A toy car's gear lever needs a guide that keeps it in one of three positions. Datum: mid-car, x towards the gearbox, z from the floor.

- The lever is a 2 mm steel rod. It swings about a cross shaft at x = 51.2, z = 30.45, and rests at 43° above level, leaning towards -x.
- Its three places are y = 11.8, 17.4 and 23.0. Lifting it must free it.
- The guide stands on two 5.5 mm hexagon posts, tops at z = 43.5, with M3 screws at (-0.4, 22.3) and (14.6, 22.3).
- It carries a magnet on tape, 10 × 30 mm, centred at (25, 21.5), which holds the lever down.
- A motor clamp rises to z = 45.1 where x is under 18.8 and y under 8.2. A battery box fills x below -10.5.
- A finger pushes the lever sideways with up to 2 N, 44 mm from the cross shaft.
- 10,000 a year, for classrooms.

Three slots, a seat for the magnet and two screw holes all lie in one plane. I cut the gate from 1.5 mm ABS sheet with a steel-rule die.

At the gate's height the leaning rod takes up x = 34 to 39. The slots run from x = 32 to open ends at 39.3, so the rod lies inside them and leaves when lifted. They are 2.3 mm wide, which gives the 2 mm rod 0.15 mm on each side. Between them stand fingers 3.3 mm wide. About 2 × 44 / 20 = 4.4 N reaches a finger: 4.4 × 5.5 / (1.5 × 3.3² / 6) = 9 MPa, little for ABS. The tips are rounded by 1.5 mm to lead the lever in.

The magnet's pad begins at x = 19, just past the motor clamp. From there a 16 mm wide arm runs back over both posts and ends 5 mm before the battery box. The M3 holes are a close 3.1 mm, to place the slots.

The part in build123d (millimetres):

```python
"""Gate. x and y are the car's; z = 0 is its underside, on the posts, 43.5 above the floor."""

from build123d import *

END_PLAY = 0.1
SLEEVE_L = 2.5
RAIL_W = 10
RAIL_Y = 33.5
RAIL_INNER = RAIL_Y - RAIL_W / 2
M3_CLEAR = 3.1  # close, since these screws set the side plates to each other and the gate to the deck
SPACER_L = 32
SHEET = 1.5
SHIFT_STEP = 5.6  # from wheel to wheel, and from slot to slot
SHIFT_TRAVEL = SHIFT_STEP + 0.3  # to each stop, so that no sleeve rubs in an outer slot
BOX_Y0 = -RAIL_INNER + SHEET  # inner faces of the two plates
BOX_Y1 = BOX_Y0 + SPACER_L
TEE_W = 4.8
LEVER_Y = BOX_Y1 + SHEET + SHIFT_TRAVEL + SLEEVE_L + END_PLAY + TEE_W / 2
GATE_X = (-5.4, 19, 32, 39.3)  # end of the arm, both sides of the magnet's pad, tips of the fingers
GATE_ARM_W = 16
GATE_PAD_Y = (6.2, 37.2)
GATE_SLOT = 2.3
GATE_CORNER = 1.5
POST_Y = 22.3
POSTS_AT = [(-0.4, POST_Y), (14.6, POST_Y)]

tail, pad0, pad1, tips = GATE_X
near, far = GATE_PAD_Y
arm0, arm1, comb = POST_Y - GATE_ARM_W / 2, POST_Y + GATE_ARM_W / 2, 2 * LEVER_Y - near
with BuildPart() as gate:
    with BuildSketch() as outline:
        Polygon((tail, arm0), (pad0, arm0), (pad0, near), (tips, near), (tips, comb), (pad1, comb), (pad1, far), (pad0, far), (pad0, arm1), (tail, arm1), align=None)
        fillet([v for v in outline.vertices() if v.X < tips - 1], GATE_CORNER)
        with Locations(*[(tips, LEVER_Y + k * SHIFT_STEP) for k in (-1, 0, 1)]):
            SlotOverall(2 * (tips - pad1), GATE_SLOT, mode=Mode.SUBTRACT)
        fillet(outline.vertices().group_by(Axis.X)[-1], GATE_CORNER)
        with Locations(*POSTS_AT):
            Circle(M3_CLEAR / 2, mode=Mode.SUBTRACT)
    extrude(amount=SHEET)

result = gate.part
```
